This case holds a cleaning robot's drive motor and gears and carries its swivelling wheel turret. Sizes in mm; x, y from the turret's axis, z up from the sole.

- Turret, from below: acetal journal 6 in diameter, narrowing to 5.84 at its top, z 10 to 17.6; thrust ring 8.2/10.6 pressing up at z 10. The wheels push 2.1 N sideways at z −11.
- A turning washer, 8.4 x 1, lies at z 17.8 and must be centred.
- Motor: 25 long, 20.1 across, 15.1 over its flats. Axis along x at y 19.25, z 20.35; front at x −11. End bosses: front 6.15, rear 10.
- Turning 2 mm shafts at (±6, 9.1), feet z 12. Fixed 2 mm pin at (6, 19.25), foot z 12; its gear's hub starts at z 14.2, its 18 mm disc at z 16.15.
- Posts for 2.6 screws: tops z 11, at (±25.5, 0) and (6, 34.55).
- Wall of the turret's well, under the case: 45/48.2 across, top z 9.6.
- Screwed lid at z 27.9.
- Room: x ±40, y −30 to 42.
- 200,000 a year.

The case is the bearing for nearly everything, so its material must run well against acetal and steel with grease. I take PA6, injection moulded, with all bores drawn straight.

The turret's bore is 6.2 mm at its mouth and narrows slightly upwards. It runs through a boss 11 mm across, from the thrust face at z 10 to z 17.75, because a long bearing keeps the reactions to the sideways push low. A recess of 8.7 mm above it centres the washer.

The turning shafts have blind bores of 2.15 mm. Their bosses end at z 15.8, 0.35 mm under the gear disc that passes over one of them. The fixed pin's bore is tighter, 2.05 mm.

The motor drops in from above. Two walls take its end bosses in open seats, and the depth from floor to rim is 15.1 mm, the same as over its flats, so floor and lid keep it from turning. That leaves no gap for tolerances: 0.1 mm less depth pinches the motor lightly, 0.1 mm more gives it a little play. Walls are 1.6 mm. Three ears meet the posts, four bosses take the lid's screws, and two dowels locate the lid.

CAD program (CadQuery, mm):

```python
"""Gearbox case."""

from math import hypot, sqrt
import cadquery as cq

WALL = 2.0
THIN = 1.6
FINE_DRAFT = 0.5
LEAD_IN = 0.3
PILOT_D, SCREW_HOLE_D, BOSS_D = 2.1, 2.9, 5.6
SHAFT_D = 2.0
SEAT_D = 2.05
MOUNT_X = 25.5
THRUST_Z = 10
JOURNAL_D, JOURNAL_Z, JOURNAL_BOSS_D, RETAINER_D, RETAINER_T = 6, 17.8, 11, 8.4, 1
MOTOR_FLATS = 15.1
MOTOR_L = 25
MOTOR_NOSE_D = 6.15
MOTOR_TAIL_D = 10
MODULE = 0.5
BRUSH_MODULE = 0.75
GEAR_RUN_D, MESH_SET = 2.15, 0.1  # the shafts stand closer by MESH_SET, as the teeth push them apart through their play
PINION_TEETH = 10
MIDDLE_TEETH = 30
OUTPUT_TEETH = 33
BRUSH_TEETH = 16
PINION_SHIFT, WHEEL_SHIFT = 0.4, 0.1
BOX_Z, BOX_FLOOR = 11, 12.8
BOX_TOP = BOX_FLOOR + MOTOR_FLATS
BOX_LID_TOP = BOX_TOP + THIN
BOX_X, BOX_REAR, BOX_CORNER = 22.2, -13, 3
BRUSH_GEAR_X = BRUSH_MODULE * BRUSH_TEETH / 2
OUTPUT_CENTRES, MIDDLE_CENTRES = (MODULE * ((PINION_TEETH + teeth) / 2 + PINION_SHIFT + WHEEL_SHIFT) - MESH_SET for teeth in (OUTPUT_TEETH, MIDDLE_TEETH))
MIDDLE = (BRUSH_GEAR_X, sqrt(OUTPUT_CENTRES**2 - BRUSH_GEAR_X**2))
IDLER = (-BRUSH_GEAR_X, MIDDLE[1])
CROWN = (MIDDLE[0], MIDDLE[1] + MIDDLE_CENTRES)
MOTOR_X, MOTOR_Z = CROWN[0] - 17, BOX_FLOOR + MOTOR_FLATS / 2
BOX_FRONT, POCKET_REAR = CROWN[1] + 12, CROWN[1] - 12
POCKET_END = MOTOR_X - MOTOR_L - WALL
BOX_SCREWS = [(-19.2, -10.7), (19.2, -10.7), (19.2, BOX_FRONT - BOX_CORNER), (-19.2, 3.5)]
BOX_PEGS = [(20, 9), (-5, BOX_FRONT - 2.2)]
MOUNTS = [(-MOUNT_X, 0), (MOUNT_X, 0), (6, BOX_FRONT + 3.3)]
CROWN_ROOT = 2.8
CROWN_Z = 14.2
END_PLAY = 0.2
GEAR_BOSS_D = 4.6
CROWN_WEB_Z = MOTOR_Z - CROWN_ROOT - 1.4
SHAFT_FOOT = 12


def drafted(sketch, z0, z1, angle=FINE_DRAFT):
    """The sketch extruded up or down from z0 to z1, narrowing by the mould's draft."""
    prism = cq.Workplane("XY", origin=(0, 0, z0)).placeSketch(sketch).extrude(abs(z1 - z0), taper=angle)
    return prism if z1 > z0 else prism.mirror("XY", (0, 0, z0))


def discs(d, z0, z1, *spots, angle=FINE_DRAFT):
    """Round bosses or holes from z0 to z1, with draft."""
    return drafted(cq.Sketch().push(spots or [(0, 0)]).circle(d / 2), z0, z1, angle)


def turned(*points):
    """The solid of revolution of an (r, z) outline."""
    return cq.Workplane("XZ").polyline(points).close().revolve(360, (0, 0, 0), (0, 1, 0))


def bore(d, z0, z1, lead=LEAD_IN):
    """The tool for a straight cored hole, with a lead-in at z0."""
    return turned((0, z0), (d / 2 + lead, z0), (d / 2, z0 + (lead if z1 > z0 else -lead)), (d / 2, z1), (0, z1))


def box_outline(inset):
    x, front, rear, end, side = BOX_X - inset, BOX_FRONT - inset, BOX_REAR + inset, POCKET_END + inset, POCKET_REAR + inset
    points = [(x, rear), (x, front), (end, front), (end, side), (-x, side), (-x, rear), (x, rear)]
    return cq.Sketch().polygon(points).vertices().fillet(1 if inset else BOX_CORNER - 0.5)


def motor_seat(d, x):
    """The tool for an open seat for one of the motor's bosses in the wall at x."""
    return (
        cq.Workplane("YZ", origin=(x, CROWN[1], MOTOR_Z))
        .moveTo(-d / 2, 0)
        .threePointArc((0, -d / 2), (d / 2, 0))
        .lineTo(d / 2 + 0.5, MOTOR_FLATS)
        .lineTo(-d / 2 - 0.5, MOTOR_FLATS)
        .close()
        .extrude(1.5, both=True)
    )


box = drafted(box_outline(0), BOX_Z, BOX_TOP)
box = box.cut(drafted(box_outline(THIN), BOX_TOP, BOX_FLOOR))

# Mounting ears, screw bosses, the rear two with feet that end 0.4 above the wall of the turret's well, dowels for the lid
for (x, y), (ex, ey) in zip(MOUNTS, ((-BOX_X + 1, 0), (BOX_X - 1, 0), (MOUNTS[2][0], BOX_FRONT - 1))):
    ear = (
        cq.Workplane("XY", origin=((x + ex) / 2, (y + ey) / 2, BOX_Z))
        .slot2D(hypot(x - ex, y - ey) + 7, 7, 90 if x == ex else 0)
        .extrude(BOX_FLOOR - BOX_Z)
    )
    box = box.union(ear)
box = box.cut(discs(SCREW_HOLE_D, BOX_Z, BOX_FLOOR, *MOUNTS, angle=0))
box = box.union(discs(BOSS_D + 0.6, BOX_Z, BOX_TOP, *BOX_SCREWS))
feet = discs(BOSS_D, BOX_Z, BOX_Z - 1, *BOX_SCREWS[:2]).cut(
    discs(BOSS_D - 2, BOX_Z, BOX_Z - 1, *BOX_SCREWS[:2], angle=-FINE_DRAFT)
)
box = box.union(feet)
# Deep pilot holes for tapping screws, drafted so that they have their size where the thread grips
box = box.cut(discs(PILOT_D + 0.08, BOX_TOP, BOX_FLOOR, *BOX_SCREWS))
box = box.union(discs(3.8, BOX_FLOOR, BOX_TOP, *BOX_PEGS))
box = box.union(discs(SHAFT_D, BOX_TOP, BOX_LID_TOP, *BOX_PEGS, angle=3))

# The turret's bearing with a recess that centres the retainer, the shafts' bearings, and the seat on which the crown gear runs
r, seat, rim, recess = JOURNAL_D / 2 + 0.1, JOURNAL_Z - 0.05, JOURNAL_Z + RETAINER_T - END_PLAY, RETAINER_D / 2 + 0.15
box = box.union(discs(JOURNAL_BOSS_D, BOX_FLOOR, rim))
box = box.union(discs(JOURNAL_BOSS_D, BOX_Z, THRUST_Z))
box = box.cut(turned((0, THRUST_Z), (r + LEAD_IN, THRUST_Z), (r, THRUST_Z + LEAD_IN), (r - 0.08, seat), (recess, seat), (recess + LEAD_IN, rim), (0, rim)))
box = box.union(discs(GEAR_BOSS_D, BOX_FLOOR, CROWN_WEB_Z - 0.35, MIDDLE, IDLER))
for x, y in (MIDDLE, IDLER):
    box = box.cut(bore(GEAR_RUN_D, CROWN_WEB_Z - 0.35, SHAFT_FOOT - 0.05).translate((x, y, 0)))
box = box.union(discs(GEAR_BOSS_D, BOX_FLOOR, CROWN_Z - 0.05, CROWN))
box = box.cut(bore(SEAT_D, CROWN_Z - 0.05, SHAFT_FOOT).translate((CROWN[0], CROWN[1], 0)))

# The motor hangs by its bosses in two walls
wall_x = MOTOR_X + 0.2 + THIN / 2
wall = (
    cq.Workplane("XY", origin=(wall_x, CROWN[1] + 1.5, BOX_FLOOR))
    .rect(THIN, BOX_FRONT - POCKET_REAR - 5)
    .extrude(BOX_TOP - BOX_FLOOR, taper=FINE_DRAFT)
)
box = box.union(wall)
box = box.cut(motor_seat(MOTOR_NOSE_D + 0.1, wall_x))
box = box.cut(motor_seat(MOTOR_TAIL_D + 0.1, POCKET_END + THIN / 2))

result = box
```
